Seventeen thousand self-timers a year need an escape wheel. It is the last wheel of the train and is braked by a rocking anchor.

The wheel sits on a round hub of 1.83 mm. A small wrap spring grips this hub as the timer runs down and slips as it is wound, so the wheel itself must turn freely on the hub. The spring's leg, 0.2 mm wire, has to be held 2.05 mm from the axis. The anchor pivots 5.5 mm from the axis. In its middle position its two pallet tips lie 3.32 mm from the axis, 75 degrees apart, and they must catch in turn. Drive at the wheel is 0.3 N·mm at most, and one run takes 69 turns. It works dry in a closed housing.

For the pallets to catch in turn, their 75 degrees must be a whole number of pitches and a half. Twelve teeth give a pitch of 30 degrees, so the anchor spans two and a half.

The tips lie at 3.5 mm, 0.18 mm outside the pallets' middle position, so one pallet is always in the way. The roots at 2.7 mm leave 0.6 mm for a pallet to swing in. The teeth are plain symmetrical points: they only have to push each pallet aside, not to lock.

At the tips, 0.3 N·mm is less than 0.1 N, so 0.6 mm brass C260 is strong enough and stamps cleanly. The bore is reamed to 1.9 mm, which leaves 0.07 mm on the hub for free turning. A 0.5 mm hole at 2.05 mm holds the spring's leg, with 0.4 mm of metal left to the root circle.

The part in FreeCAD (millimetres):

```python
"""Star wheel. ."""

from math import cos, radians, sin

import FreeCAD as App
import Part
from FreeCAD import Vector


def polar(r, angle):
    return Vector(r * cos(radians(angle)), r * sin(radians(angle)), 0)


STAR_TEETH = 12
TIMER_T = 0.6
PINION_HUB = 1.8
ANCHOR_AT = 25
CLUTCH_SPRING_START = (2.05, 0)


def star(teeth, *corners):
    """A wheel whose teeth have these corners: radius, share of the pitch."""
    return [polar(r, 360 * (k + share) / teeth) for k in range(teeth) for r, share in corners]


points = star(STAR_TEETH, (2.7, -0.5), (3.5, 0))
outline = Part.makePolygon(points + [points[0]])
wheel = Part.Face(outline).extrude(Vector(0, 0, TIMER_T))

hub_hole = Part.makeCylinder((PINION_HUB + 0.1) / 2, TIMER_T)
anchor_hole = Part.makeCylinder(0.5 / 2, TIMER_T, polar(CLUTCH_SPRING_START[0], -ANCHOR_AT))
wheel = wheel.cut(hub_hole).cut(anchor_hole)

result = wheel
Part.show(result)
```
